This is the lower half of the round guard of a 31 g hand-thrown flying toy. Depths are measured down from the seam with the upper half.

- The upper half is 95 mm across at the seam, with a 0.9 mm wall. Seven tapered spigots, 2.35 mm at the root and 0.8 long, stand evenly on a 45.1 mm radius. A 1.4 x 5 mm screw with a 2.2 mm head enters each from below and needs 3.5 mm of thread.
- A bush for the central shaft is pressed in: spigot 3.18 mm across and 1.3 long, under a cross bar 9.6 x 2.4 mm that bears at depth 38.6.
- The 1.5 mm shaft ends at depth 43.6 and may sink 0.35 mm.
- The bush pushes toward the pole with 35 N.
- It survives falls from 1.5 m, and air passes freely.
- Turning parts reach 41.5 mm radius at the seam.
- It stays within 52 mm of the ball's centre.
- 300,000 a year.

Air and falls ask for an open, springy lattice, so I mould it in polypropylene: fourteen meridians and four rings beyond a solid band.

The mould opens along the axis. Each meridian is widest, 1.3 mm, at a ridge where the halves part, and leans away on both sides, so the windows need no slides.

The bush's 35 N lands on a socket with two wings under its cross bar. Three spokes carry it to the pole ring. Each has a rib only 1 mm wide but over 4 mm deep at the socket, since depth stiffens more than width for the same weight. A skirt stiffens the ring. A blind 2 mm hole leaves the shaft's end free.

The screw posts stand on every second meridian. Each head seats 2.1 mm below the seam, which leaves 5 - 2.1 + 0.8 = 3.7 mm of screw in the spigot and the post above it. The posts are 3.7 mm across, for a wall of about 0.7 mm round the 2.4 mm head well.

The model, in build123d:

```python
"""Lower cage. Built dome up, like the upper half."""

import functools
import math
from build123d import *

HALF_HEIGHT = 46
BAND_R, BAND_INNER_R, BAND_H, BAND_WALL, BAND_LEAN, SEAM_EDGE = 47.5, 46, 5, 0.9, 0.08, 0.2
GLOBE_R, RIB_DEPTH, RIB_W, RIB_BLEND = 47.3, 1, 1.2, 0.7
MERIDIANS, MERIDIAN_W, RIDGE_L, RIB_LEAN = 14, 1.3, 7, 9
RING_LATITUDES = (18, 32.5, 47, 61.5)
POLE_LATITUDE, POLE_OPEN_R, POLE_DISC_R, POLE_STEP = 72, 14, 4.4, 0.25
SPOKES, SPOKE_W, SPOKE_BLEND = 3, 2.8, 2
LOWER_SKIRT_Z = 42
SKIRT_W = 0.8
SPOKE_RIB_Z, SPOKE_RIB_W = 40.4, 1
POSTS, POST_CIRCLE_R = 7, 45.1
LOWER_POST_D = 3.7
UPPER_POST_H = 14.8
LOWER_POST_H = 18.4
POST_DRAFT = 0.65
SPIGOT_D, SPIGOT_H, CAGE_SCREW_SEAT = 2.35, 0.8, 2.1
SOCKET_D, WING_SPAN, WING_W = 4.6, 8.4, 1
LOWER_SOCKET_Z = 38.6
CLEAR_D = 1.55
WELL_D = 2.4
SHAFT_Z = -43.6
FREE_D = 2
LEAD_IN = 0.3
BUSH_SEAT_D = 3.1
BUSH_SEAT_H = 1.3
DRAFT = 0.75
LEAN = math.tan(math.radians(DRAFT))
WINDOW_ROWS = list(zip((0, *RING_LATITUDES), (*RING_LATITUDES, POLE_LATITUDE)))


def polar(radius, angle):
    return radius * math.cos(math.radians(angle)), radius * math.sin(math.radians(angle))


def at(radius, angle, z=0):
    """A place round the shaft, with its x axis pointing outward."""
    return Location((*polar(radius, angle), z), (0, 0, angle))


def pin(d, z_tip, z_root, draft=DRAFT):
    """A round post or cored hole, d across at its tip, that widens toward its root."""
    root = d + 2 * abs(z_root - z_tip) * math.tan(math.radians(draft))
    with BuildPart() as part:
        with BuildSketch(Plane.XZ):
            Polygon((0, z_tip), (d / 2, z_tip), (root / 2, z_root), (0, z_root), align=None)
        revolve(axis=Axis.Z)
    return part.part


def rib(length, width, z_tip, z_root, draft=DRAFT):
    """A rib or cored slot along x, length by width at its tip, that widens toward its root."""
    grow = 2 * abs(z_root - z_tip) * math.tan(math.radians(draft))
    with BuildPart() as part:
        with BuildSketch(Plane.XY.offset(z_tip)):
            Rectangle(length, width)
        with BuildSketch(Plane.XY.offset(z_root)):
            Rectangle(length + grow, width + grow)
        loft(ruled=True)
    return part.part


def turned(*outline):
    """A body of revolution about z from its (radius, height) corners."""
    with BuildPart() as part:
        with BuildSketch(Plane.XZ):
            with BuildLine():
                Polyline(*outline, close=True)
            make_face()
        revolve(axis=Axis.Z)
    return part.part


def lead_in(d, z, way, size=LEAD_IN):
    """The chamfer at the mouth z of a bore that runs up (way 1) or down (way -1)."""
    return turned((0, z), (d / 2 + size, z), (d / 2 - size, z + 2 * way * size), (0, z + 2 * way * size))


def ring_edge(latitude, side, radius):
    """A point on the upper (side 1) or lower (side -1) flank of a ring."""
    along, across = polar(radius, latitude), polar(side * RIB_W / 2, latitude + 90)
    return along[0] + across[0], along[1] + across[1]


def ridge(low, high):
    """The line where the mould parts on a meridian's flank: across the window, from the inner face up to the outer."""
    edge = math.degrees(RIB_W / 2 / GLOBE_R)
    sill, lintel = low + edge if low else math.degrees(math.asin(BAND_H / GLOBE_R)), high - edge
    half = min(math.degrees(RIDGE_L / 2 / GLOBE_R), (lintel - sill) / 2 - math.degrees((RIB_BLEND + 0.2) / GLOBE_R))
    return Vector(polar(GLOBE_R - RIB_DEPTH, (sill + lintel) / 2 - half)), Vector(polar(GLOBE_R, (sill + lintel) / 2 + half))


def meridian(low, high):
    """The room of one meridian between two rings. It is widest at its ridge, and leans from there into each half of the mould."""
    foot, head = (Vector(p.X, 0, p.Y) for p in ridge(low, high))
    reach, w = 3.2, MERIDIAN_W / 2
    narrow = w - reach * math.tan(math.radians(RIB_LEAN))
    with BuildPart() as part:
        with BuildSketch(Plane((foot + head) / 2, x_dir=(0, 1, 0), z_dir=head - foot)):
            Polygon((w, 0), (narrow, reach), (-narrow, reach), (-w, 0), (-narrow, -reach), (narrow, -reach), align=None)
        extrude(amount=RIDGE_L + 1, both=True)
    return part.part


def window(low, high):
    """One opening of the lattice, between two meridians and the rings at these latitudes."""
    near, far, pitch = GLOBE_R - RIB_DEPTH - 1, GLOBE_R + 1, 360 / MERIDIANS
    sill = [ring_edge(low, 1, near), ring_edge(low, 1, far)] if low else [(near, BAND_H - 0.1), (far, BAND_H - 0.1)]
    with BuildPart() as part:
        with BuildSketch(Plane.XZ):
            Polygon(*sill, ring_edge(high, -1, far), ring_edge(high, -1, near), align=None)
        revolve(axis=Axis.Z, revolution_arc=pitch)
        with Locations(at(0, 0), at(0, pitch)):
            add(meridian(low, high), mode=Mode.SUBTRACT)
        fillet(part.edges().sort_by(SortBy.LENGTH)[:8], RIB_BLEND)
    return part.part


def cage_core(grow):
    """The room of the mould's core, grown by this much, or shrunk if negative: it follows the ridges, and crosses each ring from corner to corner."""
    inner, outer = GLOBE_R - RIB_DEPTH + grow, GLOBE_R - 0.07 + grow
    spokes_z = HALF_HEIGHT - 0.8
    with BuildPart() as part:
        with BuildSketch(Plane.XZ):
            with BuildLine():
                last = Polyline((0, 0), (0, spokes_z), (POLE_DISC_R - 0.2, spokes_z), polar(inner + 0.4, POLE_LATITUDE + 0.6)) @ 1
                for low, high in WINDOW_ROWS[::-1]:
                    foot, head = ridge(low, high)
                    lintel, head = ring_edge(high, -0.9, outer), foot + (head - foot) * 0.93
                    sill = ring_edge(low, 0.9, inner) if low else polar(inner, 5.9)
                    lintel, head, foot, sill = (Vector(p).normalized() * r for p, r in zip((lintel, head, foot, sill), (outer, outer, inner, inner)))
                    Line(last, lintel)
                    RadiusArc(lintel, head, outer)
                    Line(head, foot)
                    last = RadiusArc(foot, sill, inner) @ 1
                Polyline(last, (BAND_R - BAND_WALL / 2, SEAM_EDGE + 0.05), (BAND_R - BAND_WALL / 2, 0), (0, 0))
            make_face()
        revolve(axis=Axis.Z)
    return part.part


@functools.cache
def lattice():
    """What both halves share, dome up: meridians, rings, and the pole ring with its spokes."""
    inner, shoulder, pole_top = GLOBE_R - RIB_DEPTH, POLE_LATITUDE + 0.3, HALF_HEIGHT - POLE_STEP
    foot = math.degrees(math.asin((BAND_H - 0.35) / GLOBE_R))
    with BuildPart() as part:
        with BuildSketch(Plane.XZ):
            with BuildLine():
                RadiusArc(polar(GLOBE_R, foot), polar(GLOBE_R, shoulder), -GLOBE_R)
                Polyline(polar(GLOBE_R, shoulder), (POLE_DISC_R - 0.2, pole_top), (POLE_DISC_R - 0.4, HALF_HEIGHT), (0, HALF_HEIGHT),
                         (0, pole_top - RIB_DEPTH), (POLE_DISC_R - 0.2, pole_top - RIB_DEPTH), polar(inner, shoulder))
                RadiusArc(polar(inner, shoulder), polar(inner, foot), inner)
                Line(polar(inner, foot), polar(GLOBE_R, foot))
            make_face()
        revolve(axis=Axis.Z)
        # Three openings at the pole. Here they only pass air; their size comes from the upper half, where a finger and a micro-USB plug
        # with the largest body of the standard, 10.6 x 8.5 with R0.7 corners, go through
        with BuildSketch(Plane.XY.offset(HALF_HEIGHT)) as pole:
            Circle(POLE_OPEN_R)
            Circle(POLE_DISC_R, mode=Mode.SUBTRACT)
            with PolarLocations(POLE_OPEN_R / 2 + 1, SPOKES):
                Rectangle(POLE_OPEN_R, SPOKE_W, mode=Mode.SUBTRACT)
            fillet(pole.vertices().filter_by(lambda v: math.hypot(v.X, v.Y) > POLE_DISC_R + 1), SPOKE_BLEND)
        extrude(amount=-4, mode=Mode.SUBTRACT)
        openings = [window(low, high) for low, high in WINDOW_ROWS]
        with PolarLocations(0, MERIDIANS):
            add(openings, mode=Mode.SUBTRACT)
    return part.part


def screw_post(d, height):
    """A post, cut off by the globe. In the mould's core it tapers toward the seam, and in the cavity toward the pole."""
    top_d = d + 2 * height * math.tan(math.radians(POST_DRAFT))
    shell = [(math.sqrt((GLOBE_R - RIB_DEPTH + 0.12) ** 2 - z ** 2), z) for z in (height, height + 3)]
    with BuildPart() as stalk:
        # Its inner side runs on up until it meets the lattice, so that no ledge holds the core
        with Locations((POST_CIRCLE_R, 0)):
            add(pin(d, 0, height + 2, POST_DRAFT))
        add(turned(*shell, (2 * GLOBE_R, height + 3), (2 * GLOBE_R, height)).rotate(Axis.Z, 180), mode=Mode.SUBTRACT)
    with BuildPart() as part:
        with Locations((POST_CIRCLE_R, 0)):
            add(pin(top_d + 0.06, height + 0.05, BAND_H - 0.5, POST_DRAFT))
        add(cage_core(-0.03).rotate(Axis.Z, 180), mode=Mode.SUBTRACT)
        add(stalk.part)
        add(Solid.make_sphere(GLOBE_R + 0.08).rotate(Axis.Z, 180), mode=Mode.INTERSECT)
    return part.part


def well_mouth():
    """Where a screw well opens through the globe: cut back, so that no feather edge is left."""
    with BuildPart() as part:
        with BuildSketch(Plane.YZ.offset(POST_CIRCLE_R)) as front:
            Polygon((-0.6, BAND_H + 0.9), (0.6, BAND_H + 0.9), (WELL_D / 2, UPPER_POST_H), (-WELL_D / 2, UPPER_POST_H), align=None)
            fillet(front.vertices().group_by(Axis.Y)[0], 0.5)
        extrude(amount=3)
    return part.part


def cage_fittings(post_d, post_h, socket_z, skirt_z):
    """Half of the band with its screw posts, the skirt that stiffens the pole ring, and the winged socket for the pole bush."""
    root, ring_z = HALF_HEIGHT - POLE_STEP - RIB_DEPTH + 0.3, polar(GLOBE_R - RIB_DEPTH / 2, POLE_LATITUDE)[1]
    skirt_r, lean = POLE_OPEN_R + 0.03, LEAN * (ring_z - skirt_z)
    with BuildPart() as part:
        with PolarLocations(0, POSTS):
            add(screw_post(post_d, post_h))
        add(turned((BAND_R - BAND_WALL, 0), (BAND_R - SEAM_EDGE, 0), (BAND_R, SEAM_EDGE), (BAND_R - BAND_LEAN, BAND_H - SEAM_EDGE),
                   (BAND_R - BAND_LEAN - SEAM_EDGE, BAND_H), (BAND_INNER_R, BAND_H)))
        add(pin(SOCKET_D, socket_z, root))
        add(rib(WING_W, WING_SPAN, socket_z, root))
        add(turned((skirt_r + lean, skirt_z), (skirt_r + SKIRT_W - lean, skirt_z), (skirt_r + SKIRT_W, ring_z), (skirt_r, ring_z)), rotation=(0, 0, 60))
        add(pin(BUSH_SEAT_D, socket_z + BUSH_SEAT_H + 0.1, socket_z, draft=0), mode=Mode.SUBTRACT)
        add(lead_in(BUSH_SEAT_D, socket_z, 1, 0.15), mode=Mode.SUBTRACT)
    return part.part


def spoke_rib(width, inner_z, outer_z):
    """A rib inside a spoke, from the socket to the skirt: it bears the bush's push toward the pole."""
    start, end, root = SOCKET_D / 2 - 0.5, POLE_OPEN_R + SKIRT_W / 2, HALF_HEIGHT - POLE_STEP - RIB_DEPTH + 0.1
    with BuildPart() as part:
        for x, tip, top in ((start, inner_z, root), (end, outer_z, root - 0.3)):
            with BuildSketch(Plane.YZ.offset(x)):
                near, wide = (width / 2 + (z - inner_z) * LEAN for z in (tip, top))
                Polygon((-near, tip), (near, tip), (wide, top), (-wide, top), align=None)
        loft(ruled=True)
    return part.part


with BuildPart() as part:
    add(cage_fittings(LOWER_POST_D, LOWER_POST_H, LOWER_SOCKET_Z, LOWER_SKIRT_Z))
    with PolarLocations(0, SPOKES):
        add(spoke_rib(SPOKE_RIB_W, SPOKE_RIB_Z, LOWER_SKIRT_Z + 0.05))
    add(pin(FREE_D, -SHAFT_Z + 0.8, LOWER_SOCKET_Z + 1), mode=Mode.SUBTRACT)
    with PolarLocations(POST_CIRCLE_R, POSTS):
        add(pin(SPIGOT_D - 0.1, SPIGOT_H + 0.05, 0, draft=7), mode=Mode.SUBTRACT)
        add(pin(CLEAR_D, CAGE_SCREW_SEAT, 0), mode=Mode.SUBTRACT)
    add(lattice())
    with PolarLocations(0, POSTS):
        add([Pos(POST_CIRCLE_R, 0) * pin(WELL_D, CAGE_SCREW_SEAT, LOWER_POST_H + 2, POST_DRAFT), well_mouth()], mode=Mode.SUBTRACT)

result = part.part
```
